In each leg of a six-axis platform, this part carries a ball joint over the middle of a stage stack, from a lifting table that hangs beside it. With the stack's top centre as datum and z up, the lifting table is a 45 mm square in the plane y = -42.5, centred at z = 6 in mid-stroke, with M2 threads on a 39 mm square and slip-fit holes for 2 mm pins at x = 0, 10 mm above and below centre. The joint stands on x = y = 0 with its flange at z = 24. It has a 16 mm pilot, 5 mm long, and three M2 screws on a 19.4 mm circle. A fixed bracket with the lifting stage on it, 45 mm wide, rises to z = 28.5 between y = -42.5 and -15.5, and its floor lies at z = 5. The part moves 10.2 mm up and down past it. The two stages beneath, 45 mm square, slide 10.2 mm sideways, the upper one along x and the lower one along x and y; their sliding parts lie below z = -4, and the top of the platform's base plate at z = -28. The joint takes 7 N downward; 120 are needed a year.

The load must get past a bracket that stands exactly in the way, so the part becomes a frame around it. A 5 mm back plate bolts to the lifting table. Two 3.5 mm arms, 50 mm apart inside, pass the 45 mm bracket with 2.5 mm on each side. A 5 mm deck carries the joint and has a window through which the bracket rises. At the bottom of the stroke the deck's underside is at z = 8.8, still 3.8 mm over the bracket's floor. The back plate's lower edge is then at z = -26.7, 1.3 mm over the platform's base plate.

The arms are arched underneath, to stay above the stages that slide sideways below. Where the window ends they are about 10.7 mm deep, and 7 N × 13 mm gives only 0.7 MPa. Their depth serves stiffness.

The yoke is milled from solid 6061-T6, tumbled and anodised, so there is no joint to creep. The deck is bored 16.06 mm for the pilot, whose length equals the deck's thickness. The back plate's screw heads are sunk flush.

The model, in build123d:

```python
"""Lift yoke."""

import math
from build123d import *

M1_6, M2, M2_5, M3, M4 = 1.6, 2, 2.5, 3, 4
CLEAR = {M1_6: 1.8, M2: 2.2, M2_5: 2.7, M3: 3.4, M4: 4.5}
COUNTERBORE = {M1_6: 3.2, M2: 4.2, M2_5: 5, M3: 6, M4: 8}
WIDE_R = 3.5
STAGE_W = 45
STAGE_H = 14
MOUNT = 19.5  # half the square of the four M2 mounting screws
DOWEL_Y = 10
DOWEL_PRESS_D = 1.98
PLATE_T = 5
TABLE_SEAT = 3
DROP_Y = -28.5
DROP_Z = 6
LIFT_Y = DROP_Y - STAGE_H  # table of the stage that hangs on the drop bracket
YOKE_X, YOKE_ARM, YOKE_DECK_Y, YOKE_DECK_Z, YOKE_R = 28.5, 3.5, 13, 24, 2.5
YOKE_ARCH = [(-38.5, -4), (-29.5, 2.5), (-12, 14), (8, 19)]
LEGS = (0, 120, 240)
JOINT_PCD = 19.4
JOINT_PILOT_D = 16
PILOT_PLAY = 0.06
LEAD_IN = 0.3


def corners(x, y=None):
    return [(sx * x, sy * (x if y is None else y)) for sx in (-1, 1) for sy in (-1, 1)]


def polar(r, angle):
    return r * math.cos(math.radians(angle)), r * math.sin(math.radians(angle))


def span(x0, x1, y0, y1, r=0, mode=Mode.ADD):
    """A rectangle between its edges, in the open sketch."""
    with Locations(((x0 + x1) / 2, (y0 + y1) / 2)):
        RectangleRounded(abs(x1 - x0), abs(y1 - y0), r, mode=mode) if r else Rectangle(abs(x1 - x0), abs(y1 - y0), mode=mode)


def near(shapes, points):
    """The vertices that lie at those points."""
    return [v for v in shapes if any(math.dist((v.X, v.Y), p) < 0.01 for p in points)]


def top(z):
    return Plane.XY.offset(z)


def holes(face, points, d, depth=None, bore=None, sink=None):
    """Holes into a face; bore is a counterbore's (diameter, depth), sink a countersink's diameter."""
    with Locations(face), Locations(*points):
        down = (Align.CENTER, Align.CENTER, Align.MAX)
        Cylinder(d / 2, depth or 30, align=down, mode=Mode.SUBTRACT)
        if bore:
            Cylinder(bore[0] / 2, bore[1], align=down, mode=Mode.SUBTRACT)
        if sink:
            Cone(d / 2, sink / 2, (sink - d) / 2, align=down, mode=Mode.SUBTRACT)


DOWELS = [(0, -DOWEL_Y), (0, DOWEL_Y)]  # in a table


def joint_screws():
    return [polar(JOINT_PCD / 2, a + 90) for a in LEGS]


def joint_seat(z, thick):
    bore = JOINT_PILOT_D + PILOT_PLAY
    holes(top(z), joint_screws(), M2, thick)
    holes(top(z), [(0, 0)], bore, thick, sink=bore + 2 * LEAD_IN)


low, high, back = DROP_Z - STAGE_W / 2, DROP_Z + STAGE_W / 2, LIFT_Y - PLATE_T
deck = YOKE_DECK_Z - PLATE_T
with BuildPart() as yoke:
    with BuildSketch(Plane.YZ) as side:
        Polygon((back, low), (YOKE_ARCH[0][0], low), *YOKE_ARCH, (YOKE_DECK_Y, deck), (YOKE_DECK_Y, YOKE_DECK_Z), (LIFT_Y, YOKE_DECK_Z), (LIFT_Y, high), (back, high), align=None)
        fillet(near(side.vertices(), YOKE_ARCH), 2 * WIDE_R)
    extrude(amount=YOKE_X, both=True)
    with BuildSketch(top(low)):  # between the arms
        span(YOKE_ARM - YOKE_X, YOKE_X - YOKE_ARM, LIFT_Y, 2 * YOKE_DECK_Y, YOKE_R)
    extrude(amount=deck - low, mode=Mode.SUBTRACT)
    with BuildSketch(top(deck)):  # window for the upright stage
        span(YOKE_ARM - YOKE_X, YOKE_X - YOKE_ARM, LIFT_Y, -YOKE_DECK_Y, YOKE_R)
    extrude(amount=high - deck, mode=Mode.SUBTRACT)
    face = Plane.XZ.offset(-back)
    holes(face, [(x, DROP_Z + z) for x, z in corners(MOUNT)], CLEAR[M2], PLATE_T, bore=(COUNTERBORE[M2], PLATE_T - TABLE_SEAT))
    holes(face, [(0, DROP_Z + z) for _, z in DOWELS], DOWEL_PRESS_D, PLATE_T)
    joint_seat(YOKE_DECK_Z, PLATE_T)

result = yoke.part
```
